A drone's lift motor sits down inside its boom, and the propeller has to turn above the skin. Design the piece between them. Datum: the flat top of the motor's bell, on its axis.

The bell has a raised pilot, 25 mm across and 2 high, and four M3 threads on a 36 mm circle, 5 mm deep. The propeller's seat is at 42 mm. The propeller has a 10 mm bore and is held by four M3 screws on a 20 mm circle, which need threads.

It pulls upward with 150 N and takes up to 6.3 N m at 4,300 rpm. Every gram here spins, and so does any runout. The bell's screws have 5.5 mm heads and must be reached from above. The hole in the skin round it is 88 mm across. It stands in rain and sun. Four in an aircraft, 240 a year.

Runout matters most, so it is a single piece turned from 6061-T6 bar, with a recess for the bell's pilot at one end and a 10 mm spigot for the propeller at the other. Anodising protects the metal from the weather, but doesn't keep rain out of the hollow.

Two screw circles fix the body's diameter. Outside a propeller thread at 10 mm radius I want solid metal; inside the bell's screw heads, which begin at 15.25 mm, I need room. At 28 mm the body leaves 2.5 mm of wall beyond the threads and 1.25 mm to the heads, or 0.25 at the small bevel round its foot, and a key reaches them straight down.

Below the top 8 mm, which hold the threads, I bore it out to 24 mm. That saves about 38 g. The 2 mm wall sees 6,300 × 14 / 27,800 = 3 MPa from full torque, so it is still far stronger than needed.

The top 8 mm and the spigot are solid, to keep rain out. A 6 mm bore through them would save 0.8 g, but it would let water in from above, and the bell closes the bottom, so up to π × 12² × 32 = 14,500 mm³, or 14 g of water, could stand in a spinning part, and freeze there. The four propeller threads still run through into the hollow, so their screws go in with thread lock, fresh each time, which seals them.

The flange is 44 mm across and 3 thick. An M3 × 8 screw then uses the full 5 mm of thread in the bell.

CAD program (CadQuery, mm):

```python
"""Propeller hub. Hollow, closed on top against the rain, and in one piece from the motor's bell to the face that the propeller is bolted to, clear over the skin."""

import math
import cadquery as cq

HALF_HEIGHT = 76
DECK_Z = -2
MOTOR_HEIGHT = 52
BELL_PCD = 36
BELL_PILOT = (25, 2)
CROSS = 4
MOTOR_Z = DECK_Z + CROSS
PROP_CLEAR, PROP_PCD, PROP_PILOT = 20, 20, (10, 3)  # propeller face, so far over the crown: four M3 on 20 mm round a 10 mm spigot
HUB_FLANGE_D, HUB_FLANGE, HUB_D, HUB_HOLLOW, HUB_TOP = 44, 3, 28, 24, 8
HUB_HEIGHT = HALF_HEIGHT + PROP_CLEAR - MOTOR_Z - MOTOR_HEIGHT
M3_CLEAR = 3.4


def grid(size, y=0):
    return [(sx * size[0] / 2, y + sy * size[1] / 2) for sy in (-1, 1) for sx in (-1, 1)]


def square(diameter):
    return grid((diameter / math.sqrt(2),) * 2)


def turned(points):
    """A half section of (radius, z), revolved about z."""
    return cq.Workplane("XZ").polyline(points).close().revolve(360, (0, 0, 0), (0, 1, 0))


flange, hub, (pilot_d, pilot), recess, edge = HUB_FLANGE_D / 2, HUB_D / 2, PROP_PILOT, BELL_PILOT[0] / 2 + 0.02, 0.5
roof = HUB_HEIGHT - HUB_TOP
part = turned([(recess + edge, 0), (flange, 0), (flange, HUB_FLANGE), (hub + 2 * edge, HUB_FLANGE), (hub, HUB_FLANGE + 2 * edge), (hub, HUB_HEIGHT - edge), (hub - edge, HUB_HEIGHT),
               (pilot_d / 2, HUB_HEIGHT), (pilot_d / 2, HUB_HEIGHT + pilot - edge), (pilot_d / 2 - edge, HUB_HEIGHT + pilot), (0, HUB_HEIGHT + pilot),
               (0, roof), (HUB_HOLLOW / 2, roof), (HUB_HOLLOW / 2, BELL_PILOT[1] + edge), (recess, BELL_PILOT[1] + edge), (recess, edge)])
part = part.cut(
    cq.Workplane("XY")
    .pushPoints(square(BELL_PCD))
    .circle(M3_CLEAR / 2)
    .extrude(HUB_FLANGE)
)
part = part.cut(
    cq.Workplane("XY", origin=(0, 0, HUB_HEIGHT))
    .polarArray(PROP_PCD / 2, 0, 360, 4)
    .circle(1.5)
    .extrude(-HUB_TOP)  # M3, into the hollow: thread lock seals them
)

result = part
```
